- Carries a drone's whip antenna behind the hull, away from metal.
- Datum: centre of the antenna's foot, y aft, z up. The antenna points aft and 45° down.
- Antenna: M5 x 0.8 stud, 8 mm long, shoulder 7 mm across. Its thin lead runs out through the stud, with a plug that passes a 4 mm hole. It is replaced when worn.
- Hull: the tail face runs from (y, z) = (-40.5, 37.3) to (-42.5, 15.3), and the underside on to (-57.5, -0.7).
- Holes of 2.5 mm in the tail face on x = 0, at z = 27.3 and 19.3, open to the hull's inside, where the screw heads seat at y = -44.3. The lead enters the hull underneath, at y = -48.
- The ground is 17.7 mm below the datum when the aircraft stands; it pushes the whip aside with 1.3 N and 75 N mm at the foot.
- Sun and rain; 3,000 a year.

The bracket must not screen the antenna, so it is plastic: ASA, for the sun. A thread cut in ASA would wear with each new whip, so the piece is moulded round a knurled M5 brass insert, 9.5 mm long and waisted to key it in.

A collar 9.4 mm across leaves 1.5 mm round the insert. The whip's 75 N mm on its 64 mm³ is only about 1.2 MPa. The greater load is lasting: the brass holds the ASA from shrinking by about 0.5%, which leaves some 0.005 x 2,200 = 11 MPa round the collar. That is a quarter of its strength of about 45 MPa, but can in time crack so thin a wall at the knurl, so the first mouldings must be cycled between heat and cold. At the hull the moment grows to 75 + 1.3 x 42 = 130 N mm, which the two screws, 8 mm apart, take as 16 N.

The body is a hollow fin with 1.5 mm walls (1.1 above the lead's way), over 20 mm wide at the hull and under 7 at the tip. Two bosses inside take self-tapping screws driven from within the hull, so no heads show. A 4 mm way runs on from the insert into the hollow, and lead and plug pass through it. The root is open underneath. The mould parts on the fin's centre plane, and a slide from the hull side forms hollow and bosses.

The part in CadQuery (millimetres):

```python
"""Tail bracket. Shaped against the hull; its own origin is the foot of the rod."""

import math

import cadquery as cq

BELLY = -55
BEAM = 42
NOSE, BROW, SHOULDER, HIP, TAIL = (8, -139.5, 0), (27.5, -126.5, 0), (BEAM, -81, 0), (BEAM, 95, 0), (28, 114, 0)
BELLY_FRONT, BELLY_REAR, JAW, HAUNCH, RUMP, DOCK = (27.5, -70, BELLY), (27.5, 42, BELLY), (23, -127, -5), (40, 91, -7), (14, 97, -38), (22, 112, -22)
KEEL_LINE = [(-93, -42), BELLY_FRONT[1:], (65, BELLY), (97, -38), DOCK[1:], TAIL[1:]]
LIP = (-137.5, -5)
PILOT_D = 1.8
FIN_TIP, FIN_ROOT, FIN_KNEE, FIN_WALL = (3.4, 152, -34.5), (12, 106, -36), (125, -4.5), 1.5
FIN_NOTCH = [(7.5, 90), (6.5, 119), (-6.5, 119), (-7.5, 90)]
FIN_SCREWS = (-10, -18)
FIN_PAD = 110.2
FIN_HOLLOW_END = 144.5
ROD_FOOT = (0, 154.5, -37.3)
ROD_SLOPE = 45
COLLAR_D = 9.4
COLLAR_H = 11.5
SEAT_D, SEAT_LENGTH, COAX_WAY_D, COAX_WAY_LENGTH = 6.4, 9.5, 4, 18  # the brass insert that takes the antenna's stud, and the way of the antenna's lead
ROD_WAY = cq.Vector(0, math.cos(math.radians(ROD_SLOPE)), -math.sin(math.radians(ROD_SLOPE)))
ROD_PLANE = cq.Plane(origin=ROD_FOOT, xDir=(1, 0, 0), normal=ROD_WAY)


def facet(corners, within):
    """The plane through three corners, facing away from a point within."""
    a, b, c = map(cq.Vector, corners)
    normal = (b - a).cross(c - a).normalized()
    return cq.Plane(origin=a, normal=normal if normal.dot(a - cq.Vector(within)) > 0 else normal * -1)


def facets(sides, profiles, within=(0, 0, -4)):
    """A left and a right facet for each three corners, and one across for each stretch of the profiles."""
    pairs = [facet([(side * x, y, z) for x, y, z in corners], within) for corners in sides for side in (1, -1)]
    return pairs + [facet([(0, *a), (1, *a), (0, *b)], within) for line in profiles for a, b in zip(line, line[1:])]


LOWER_FACETS = facets([(SHOULDER, HIP, BELLY_FRONT), (SHOULDER, BROW, BELLY_FRONT), (BROW, NOSE, JAW), (HAUNCH, BELLY_REAR, RUMP), (HIP, TAIL, DOCK)], [KEEL_LINE, [NOSE[1:], LIP], [(0, 8), (1, 8)]])
FIN_FACETS = facets([(FIN_TIP, FIN_ROOT, (FIN_ROOT[0] - 1, FIN_ROOT[1], 0)), (FIN_TIP, FIN_ROOT, (0, FIN_TIP[1], FIN_TIP[2] - 0.2)),
                     ((0, *FIN_KNEE), (0, FIN_TIP[1], -30), (FIN_TIP[0], FIN_TIP[1], -30.3)), ((0, *FIN_KNEE), (0, FIN_ROOT[1], -2), (FIN_ROOT[0], FIN_ROOT[1], -2.6))],
                    [[(FIN_TIP[1], 0), (FIN_TIP[1], 1)], [(85, 0), (85, 1)]], within=(0, 120, -20))


def faceted(planes, inset=0.0, radius=0.0):
    """The block that the facets leave, set in by inset, with its edges rounded."""
    block = cq.Workplane("XY").box(400, 400, 300)
    for plane in planes:
        block = block.cut(cq.Workplane(plane).workplane(offset=-inset - radius).rect(2000, 2000).extrude(1000))
    if radius:
        block = block.union(block.solids().shell(radius))
    return block


def fin_notch():
    """The tail bracket is open underneath at its root."""
    return cq.Workplane("XY").workplane(offset=FIN_ROOT[2] - 3).polyline(FIN_NOTCH).close().extrude(7)


def antenna_seat(bore):
    """The half section of the antenna's insert, with the waist that keys it in the collar; z points along the rod."""
    skin = SEAT_D / 2
    return [(bore / 2, 0), (skin, 0), (skin, -3.5), (skin - 0.25, -3.75), (skin - 0.25, 3.75 - SEAT_LENGTH), (skin, 3.5 - SEAT_LENGTH), (skin, -SEAT_LENGTH), (bore / 2, -SEAT_LENGTH)]


def seat_room():
    """What the insert and the pin that carries it in the mould leave free in the tail bracket."""
    seat = make_turned(*antenna_seat(0)).val().moved(cq.Location(ROD_PLANE))
    return cq.Workplane(ROD_PLANE).circle(COAX_WAY_D / 2).extrude(-COAX_WAY_LENGTH).union(cq.Workplane(obj=seat))


def make_turned(*profile):
    """A round part, from its half section (radius, z)."""
    return cq.Workplane("XZ").polyline(list(profile)).close().revolve(360, (0, 0, 0), (0, 1, 0))


collar = cq.Workplane(ROD_PLANE).circle(COLLAR_D / 2).extrude(-COLLAR_H)
hollow_end = cq.Plane(origin=(0, FIN_HOLLOW_END, 0), normal=(0, 1, 0))

# screw bosses
bosses = (
    cq.Workplane("XZ", origin=(0, FIN_TIP[1], 0))
    .pushPoints([(0, z) for z in FIN_SCREWS])
    .circle(2.6)
    .extrude(FIN_TIP[1] - FIN_PAD, taper=0.6)
    .intersect(faceted(FIN_FACETS, FIN_WALL / 2))
)
pilots = (
    cq.Workplane("ZX", origin=(0, FIN_PAD, 0))
    .pushPoints([(z, 0) for z in FIN_SCREWS])
    .circle(PILOT_D / 2 + 0.03)
    .extrude(11, taper=0.5)
)

bracket = (
    faceted(FIN_FACETS, radius=1)
    .union(collar)
    .faces(cq.selectors.DirectionMinMaxSelector(ROD_WAY))
    .edges()
    .fillet(0.8)
    .cut(faceted(FIN_FACETS + [hollow_end], FIN_WALL))
    .cut(fin_notch())
    .cut(seat_room())
    .union(bosses)
    .cut(pilots)
    .cut(faceted(LOWER_FACETS))
)

result = bracket.translate(cq.Vector(ROD_FOOT) * -1)
```
